Oven racks slide on rails along the cavity's walls, each rail held at its ends by two upright steel strips 510 mm apart, centre to centre. Distances count from the strips' faces toward the oven's middle. A rack's cross wires reach to 9 mm, so a rail may support them anywhere beyond that. Its side wires run at 5.5 mm. Under each is a square-cut stop, 6 mm wide, from 2.5 to 8.5 mm; it must travel freely along the rail and then meet something square at the front strip. A rack carries 100 N and weighs 18 N, so it puts 59 N on one rail, at worst in the middle, and about 66 N near the front strip when drawn out. Another rail lies 22 mm above, centre to centre, and 7 mm rack wire must pass between with room to lift 6.5 mm. The rails work at 260 °C, in fat, and are scrubbed. Each range takes 20, so 400,000 a year.

At 400,000 a year the rail should be one piece of wire with two bends. It is a long, flat U: the straight run stands 20 mm from the strips, and the two legs are welded to them.

The space behind the run is the track for the rack's stop, with 8.5 mm to spare. At the front the stop meets the leg. The bend radius is 9 mm, so the leg is straight for its first 11 mm, and the stop's square end lands on straight wire instead of riding up a curve.

The load is 59 N at mid-span. Rigid ends would make the moment 59 × 510 / 8 = 3,760 N mm. The welded legs are only 20 mm long and come close to that; their twist adds about a tenth. So 6 mm wire sees 1.1 × 3,760 / 21.2 = 195 MPa. At 260 °C S235 yields at about 170 MPa and S355 at about 250 MPa, so I use S355. Wire of 5 mm would reach 337 MPa and bend. Two 6 mm rails at 22 mm pitch leave 16 mm between them, enough for 7 mm wire lifted by 6.5 mm.

Chrome plating after welding covers the joints and scrubs clean.

The model, in OpenSCAD:

```openscad
// Rack runner.

$fn = 96;

RUNNER_L = 510;
RUNNER_WIRE = 6;
RUNNER_DEPTH = 20;
RUNNER_BEND = 1.5 * RUNNER_WIRE;

eps = 0.01;

module wire(length) {
    cylinder(h = length, d = RUNNER_WIRE);
}

module bend() {
    rotate_extrude(angle = 90)
        translate([RUNNER_BEND, 0])
            circle(d = RUNNER_WIRE);
}

// Short leg and the bend that leads into the long wire
module runner_end() {
    translate([-RUNNER_DEPTH + RUNNER_BEND - eps, -RUNNER_L / 2, 0])
        rotate([0, 90, 0])
            wire(RUNNER_DEPTH - RUNNER_BEND + eps);

    translate([-RUNNER_DEPTH + RUNNER_BEND, -RUNNER_L / 2 + RUNNER_BEND, 0])
        rotate([0, 0, 180])
            bend();
}

union() {
    runner_end();
    mirror([0, 1, 0]) runner_end();

    translate([-RUNNER_DEPTH, RUNNER_L / 2 - RUNNER_BEND + eps, 0])
        rotate([90, 0, 0])
            wire(RUNNER_L - 2 * RUNNER_BEND + 2 * eps);
}
```
